A restaurant robot presses each of its two drive wheels onto the floor with a spring. This part carries one wheel, trailing behind a cross pin. 4,000 a year; one shape should serve left and right.

Datum: x from the part's middle, y rearward from the wheel axle, z from the floor, in mm.

- Pin: 16 diameter, along x at y -90, z 48. It runs in two plain bushes, 18 outside, with flanges 24 across and 1 thick, between end faces at x ±39.2.
- Axle clamp: a 44 square block centred on y 0, top at z 85, with M6 threads at x ±12, y ±15. The 16 mm wheel shaft leaves it sideways at z 70.
- Damper foot: above, at y -36, with M5 threads at x ±8. It pushes down with 180 N, 320 N at full stroke.
- Tyre: 222 N upward at x 69.5, at full stroke under the peak drive torque of 9 N m.
- Swing: 5° down, 8.7° up.
- Damp, dirty floors.

The tyre stands 69.5 mm to one side, so the part is twisted by 222 N × 0.0695 m = 15 N m. I spread the bushes as far as the end faces allow: 78 mm over their flanges, which leaves 0.2 mm of play at each end. With about 70 mm between bush centres, each takes 220 N from that twist.

A channel of 4 mm S235, open downward, is laser-cut and folded; 4,000 a year don't call for a stamping die. The bush seats are reamed in line through both flanges after folding. The flanges reach down to z 31 at the pin, which leaves 8 mm of steel under each seat.

Toward the rear they taper to a depth of about 24 mm and end at y -11, 3 mm short of the wheel shaft. Only a tongue 52 wide runs on over the axle clamp. The clamp starts at y -22, so it overlaps the flanged length and stiffens the tongue. The part is symmetrical and fits both sides. Zinc plating keeps off rust.

CAD program (build123d, mm):

```python
"""Rocker. A channel that opens downward, drawn at x = 0. The pin passes through its front, the damper stands on its back, and the saddle lies under its tongue."""

import math
from build123d import *

PLATE = 4  # thickness of the sheet
CLEAR = {3: 3.4, 4: 4.5, 5: 5.5, 6: 6.6, 8: 8.4}  # clearance holes, by thread
FAR = 600
CASTOR_H = 85
PIVOT_Y = -90
PIVOT_Z = 48
ROCKER_W, ROCKER_H, ROCKER_REAR, ROCKER_LUG = 76, 24, 25, 17
ROCKER_FRONT = PIVOT_Y - ROCKER_LUG
FLANGE_END, TONGUE_W = -11, 52  # the rocker's flanges stop short of the motor's shaft
ROCKER_TOP = CASTOR_H + PLATE
BUSH_D = 18
DAMPER_Y = -36
CLEVIS_SCREWS = (-8, 8)
SADDLE_SCREWS = [(x, y) for x in (-12, 12) for y in (-15, 15)]


def tan(degrees):
    return math.tan(math.radians(degrees))


def rod(start, way, length, d):
    return Solid.make_cylinder(d / 2, length, Plane(origin=start, z_dir=way))


def side_view(points, half=FAR, radii=()):
    """A solid that has this outline, in y and z, all across x."""
    with BuildPart() as body:
        with BuildSketch(Plane.YZ) as outline:
            Polygon(*points, align=None)
            for k, radius in radii:
                fillet(outline.vertices().sort_by_distance((*points[k], 0))[0], radius)
        extrude(amount=half, both=True)
    return body.part


def strip(points, thickness):
    """The section of bent sheet along a centre line, with an inner radius of one thickness."""
    points = [Vector(p) for p in points]
    ways = [(b - a).normalized() for a, b in zip(points, points[1:])]
    left = lambda way: Vector(-way.Y, way.X)
    with BuildSketch() as section:
        with BuildLine():
            for side in (-thickness / 2, thickness / 2):
                last = points[0] + left(ways[0]) * side
                for corner, a, b in zip(points[1:], ways, ways[1:]):
                    turn = math.copysign(1.5 * thickness, a.cross(b).Z)
                    hub = corner - a * (1.5 * thickness * tan(a.get_angle(b) / 2)) + left(a) * turn
                    arc = [hub + left(way) * (side - turn) for way in (a, (a + b).normalized(), b)]
                    Line(last, arc[0])
                    ThreePointArc(*arc)
                    last = arc[-1]
                Line(last, points[-1] + left(ways[-1]) * side)
            for end, way in ((points[0], ways[0]), (points[-1], ways[-1])):
                Line(end - left(way) * (thickness / 2), end + left(way) * (thickness / 2))
        make_face()
    return section.sketch


x, top = (ROCKER_W - PLATE) / 2, ROCKER_TOP - PLATE / 2
edge, low = ROCKER_TOP - ROCKER_H, PIVOT_Z - ROCKER_LUG
flange = [(ROCKER_FRONT, ROCKER_TOP), (ROCKER_FRONT, low), (PIVOT_Y + 14, low), (FLANGE_END, edge), (FLANGE_END, ROCKER_TOP)]
with BuildPart() as rocker:
    with BuildSketch(Plane.XZ.offset(-FLANGE_END)):
        add(strip([(-x, low), (-x, top), (x, top), (x, low)], PLATE))
    extrude(amount=FLANGE_END - ROCKER_FRONT)
    add(side_view(flange, radii=[(1, 15), (2, 20), (3, 10)]), mode=Mode.INTERSECT)
    with BuildSketch(Plane((0, PIVOT_Y, CASTOR_H))):
        RectangleRounded(TONGUE_W, ROCKER_REAR - PIVOT_Y, 4, align=(Align.CENTER, Align.MIN))
    extrude(amount=PLATE)
    add(rod((-ROCKER_W, PIVOT_Y, PIVOT_Z), (1, 0, 0), 2 * ROCKER_W, BUSH_D), mode=Mode.SUBTRACT)  # bush seats H7
    for points, d in ((SADDLE_SCREWS, CLEAR[6]), ([(x, DAMPER_Y) for x in CLEVIS_SCREWS], CLEAR[5])):
        add([rod((x, y, CASTOR_H), (0, 0, 1), PLATE, d) for x, y in points], mode=Mode.SUBTRACT)

result = rocker.part
```
